- Two of these carry the lid of a countertop cleaner, one from each side; 120,000 a year.
- Datum: outer face of the case's hinge lug.
- Lug: bore 4.95 mm, 10 mm long, in a rounded end of 4.5 mm radius. The pin must stay fast here.
- Lid: starts 0.5 mm past the lug. Its cheek is 4 mm thick with a 5.3 mm hole, and turns on the pin through 105°.
- Worst load: 275 N across the pin, in the middle of the cheek, when the open lid is pushed back.
- It goes in last, from outside, with the lid in place, and its outer end stays in view.
- Wet hands and detergent.

The pin must grip in one part and let another turn on it. Acetal slides well, doesn't rust and can be moulded in one shot. It is moulded lying, so the shank has no draft.

The shank is 5 mm across and 15 mm long, enough to pass right through the cheek. The load acts 2.5 mm from the lug: 275 × 2.5 / 12.3 = 56 MPa. That is close to acetal's yield, so the shank uses all the hole allows.

At 0.05 mm over the bore, the plain shank alone would hold or not as mouldings scatter. Four crush ribs, each 0.1 mm proud and 8 mm long, add grip. They end inside the lug, clear of the turning cheek.

A 0.5 mm chamfer starts the pin. The 9 mm head matches the lug's rounded end, and its edge is rounded by 1.8 mm.

The model, in FreeCAD:

```python
"""Hinge pin."""

import math

import FreeCAD as App
import Part
from FreeCAD import Vector

HINGE_R = 4.5
LUG = 10
HINGE_PLAY = 0.5
PIN_HEAD = 2.5
PIN_D = 5
PIN_RIB = 0.1
CHEEK = 4

DOWN = Vector(0, 0, -1)

head = Part.makeCylinder(HINGE_R, PIN_HEAD)
head = head.makeFillet(1.8, [e for e in head.Edges if e.CenterOfMass.z > PIN_HEAD - 0.01])

shank_length = LUG + HINGE_PLAY + CHEEK + 0.5
shank = Part.makeCylinder(PIN_D / 2, shank_length, Vector(0, 0, 0), DOWN)
shank = shank.makeChamfer(0.5, [e for e in shank.Edges if e.CenterOfMass.z < -shank_length + 0.01])

ribs = []  # crush ribs take up the scatter of the lug's bore
rib_r = PIN_D / 2 + PIN_RIB - 0.3
for i in range(4):
    a = math.radians(90 * i)
    centre = Vector(rib_r * math.cos(a), rib_r * math.sin(a), 0)
    ribs.append(Part.makeCylinder(0.3, LUG - 2, centre, DOWN))

result = head.multiFuse([shank] + ribs).removeSplitter()
Part.show(result)
```
